In the robot's nose a distance sensor looks forward through a notch in the shell. It needs a mount on the base plate. Datum: the plate's top on the robot's centreline, X forward from the robot's centre.

- The sensor is 44 mm wide, 18 mm high and weighs 12 g. Its flat back is at X 231 and its middle 35.5 mm up. Two M3 threads enter the back at Y ±17.
- A round caster housing, 83 mm across and centred at X 185, comes up through the plate right behind it, to 27 mm.
- The plate ends at X 240 and can be tapped M4 beside the housing.

The beam must stay level through bumps; allow 50 g. The screws at the back must be reachable before the unit goes into the robot. One each, 2,000 a year.

The housing fills the middle, so the mount stands on two feet, one on each side of it. They are 16 mm wide, centred at Y ±44, and reach back 21 mm from the sensor's plane; their inner edges pass the housing with about 4 mm to spare.

Two legs rise from the feet to a crossbar 18 mm high, the sensor's own height, with two M3 clearance holes at 35.5 mm. Between the legs the sheet is cut away up to 26.5 mm, so one flat blank gives both feet and both are bent in one stroke. That keeps them level with each other, and the beam with them.

It is 5052-H32, 1.9 mm thick, which bends well at a radius of one thickness. At 50 g the sensor pushes with 6 N and the crossbar, at 9.4 g, with another 5 N; 11 × 35.5 = 390 Nmm over the two legs' 19 mm³ is 21 MPa, so it stays true.

The part in CadQuery (millimetres):

```python
"""Ranger bracket, the distance sensor's mount. The origin is on the plate's top at the brief's X 231, in the plane of the sensor's back; x runs backward, z up."""

import cadquery as cq

SEAM_Z = 64
THIN = 1.9
CLEAR = {3: 3.4, 4: 4.5, 5: 5.5, 6: 6.6}
BASE_TOP = 22
RANGER = (13, 44, 18)
RANGER_Z = SEAM_Z - 6.5
RANGER_FOOT, RANGER_TAB, RANGER_FEET = 21, 16, [(14, 44), (14, -44)]
RANGER_SCREWS = [(y, RANGER_Z - BASE_TOP) for y in (17, -17)]


def angle_bracket(width, foot_length, height):
    """An angle with a square bend, its inside radius one thickness; its outer corner lies on the y axis."""
    return (
        cq.Workplane("XZ")
        .moveTo(foot_length, 0)
        .lineTo(2 * THIN, 0)
        .tangentArcPoint((0, 2 * THIN), relative=False)
        .lineTo(0, height)
        .lineTo(THIN, height)
        .lineTo(THIN, 2 * THIN)
        .tangentArcPoint((2 * THIN, THIN), relative=False)
        .lineTo(foot_length, THIN)
        .close()
        .extrude(width / 2, both=True)
    )


def ranger_bracket():
    """The angle stands on two feet, with a gateway between them."""
    middle = RANGER_Z - BASE_TOP
    width = 2 * RANGER_FEET[0][1] + RANGER_TAB
    gateway = middle - RANGER[2] / 2
    opening = (
        cq.Workplane("YZ")
        .rect(width - 2 * RANGER_TAB, 2 * gateway)
        .extrude(RANGER_FOOT)
        .edges("|X")
        .fillet(4)
    )
    foot_holes = cq.Workplane("XY").pushPoints(RANGER_FEET).circle(CLEAR[4] / 2).extrude(THIN)
    leg_holes = cq.Workplane("YZ").pushPoints(RANGER_SCREWS).circle(CLEAR[3] / 2).extrude(THIN)
    return (
        angle_bracket(width, RANGER_FOOT, middle + RANGER[2] / 2)
        .cut(opening)
        .edges("|Z and >X")
        .fillet(4)
        .edges("|X and >Z")
        .fillet(4)
        .cut(foot_holes)
        .cut(leg_holes)
    )


result = ranger_bracket()
```
